Each slot of a servo motor's stator needs insulation between the coils and the iron. Millimetres; y is the distance from the motor's axis along the slot's middle.
- Slot: mouth 2 wide; inner corners at x ±3.4, y 21.4; outer corners at x ±5.1, y 27.8; floor peaking at y 29.2; corners R0.5; 36 long.
- Two coil sides, wound in place by a needle through the mouth, need all the area they can get.
- A flat wedge, 6 wide, slides in afterwards and closes the mouth from inside.
- At each end of the slot, moulded saddles 2.5 high carry the wire round the teeth.
- 230 V supply from a switching drive; winding at about 135 °C; varnished in place.
- 240,000 a year.

Thin sheet, folded, takes less of the slot than any moulding. I use a PET film laminate faced with aramid paper, for class F, 0.2 mm thick. It is cut on a steel-rule die and folded hot over a form of the slot, so it keeps its shape while the needle works.

The outside follows the slot exactly, with five folds: two at the tooth tips, two at the outer corners and one in the floor. The lips run under the tips right up to the mouth. Inside the slot the wire therefore lies on liner, not on bare steel, and the 6 mm wedge laps each lip by 2 mm.

The liner is 40 mm long, so 2 mm stands out at each end of the iron. That gives creepage distance where the wire turns, and it stays below the 2.5 mm saddles.

CAD program (build123d, mm):

```python
"""Slot liner. It lines the whole slot: its lips lie under the teeth's tips up to the mouth."""

import math
from build123d import *

teeth, sheets, sheet_t = 12, 72, 0.5
tooth_pitch = 360 / teeth
stack = sheets * sheet_t
tooth_w, tip_r, yoke_y, slot_mouth, slot_corner = 4.5, 21.4, 28.2, 2, 0.5
liner_t, liner_past = 0.2, 2


def tan(degrees):
    return math.tan(math.radians(degrees))


def polar(r, degrees):
    return (r * math.cos(math.radians(degrees)), r * math.sin(math.radians(degrees)))


def in_slot(x, y):
    """A point x beside a tooth's middle and y along it, as it lies from the middle of the slot."""
    c, s = polar(1, tooth_pitch / 2)
    return (y * s - x * c, x * s + y * c)


def mirrored(points):
    """A half outline and its mirror image about Y."""
    return [*points, *((-x, y) for x, y in points[::-1] if x)]


def slot_wall(inset):
    """A slot's corners at the tooth's tip and at the yoke, and the middle of its floor."""
    c, flank, tip = polar(1, tooth_pitch / 2)[0], tooth_w / 2 + inset, tip_r + inset
    return [(tip * tan(tooth_pitch / 2) - flank / c, tip), in_slot(flank, yoke_y - inset), (0, (yoke_y - inset) / c)]


with BuildPart() as liner:
    with BuildSketch() as section:
        outer, inner = (mirrored([(slot_mouth / 2, tip_r + inset), *slot_wall(inset)]) for inset in (0, liner_t))
        Polygon(*outer, *inner[::-1], align=None)
        for folds, radius in ((outer[1:-1], slot_corner), (inner[1:-1], slot_corner - liner_t)):
            fillet([section.vertices().sort_by_distance(fold)[0] for fold in folds], radius)
    extrude(amount=stack + 2 * liner_past)

result = liner.part
```
